The welded frame of a workshop table has rails of rectangular steel tube, 80 x 60 mm with 3 mm walls and 5 mm outer corner radii. Their ends are open at the table's short sides, where chips would collect and hands could meet a sawn edge. Design a closure for one end, to be fixed for good before the frame is painted. It carries no load, and may stand at most 5 mm beyond the tube. With eight open ends on each table, 8000 closures are needed a year.

Nothing loads this piece, so thin sheet is enough; it only has to weld well to a 3 mm wall. Laser-cut S235, 2 mm thick, matches the tube's steel and takes the same paint.

The cap lies on the tube's end instead of sitting inside it, so no fit to the tube's inner corners is needed. It measures 78 x 58 mm, 1 mm smaller than the tube on every side. That edge leaves a small step all round for the weld, which then doesn't stand out past the tube's faces. The cap still covers 2 mm of the wall's 3 mm. Its corners have a 4 mm radius, to keep the step even round the tube's 5 mm corners.

The part in FreeCAD (millimetres):

```python
"""Rail cap."""

import FreeCAD as App
import Part
from FreeCAD import Vector


def block(x0, x1, y0, y1, z0, z1, corner):
    box = Part.makeBox(x1 - x0, y1 - y0, z1 - z0, Vector(x0, y0, z0))
    upright = [e for e in box.Edges if e.BoundBox.ZLength > (z1 - z0) / 2]
    return box.makeFillet(corner, upright)


LEG = 80
RAIL_H = 60
TUBE_CORNER = 5
CAP_T = 2

cap = block(1 - LEG / 2, LEG / 2 - 1, 1 - RAIL_H / 2, RAIL_H / 2 - 1, 0, CAP_T, TUBE_CORNER - 1)

result = cap
Part.show(result)
```
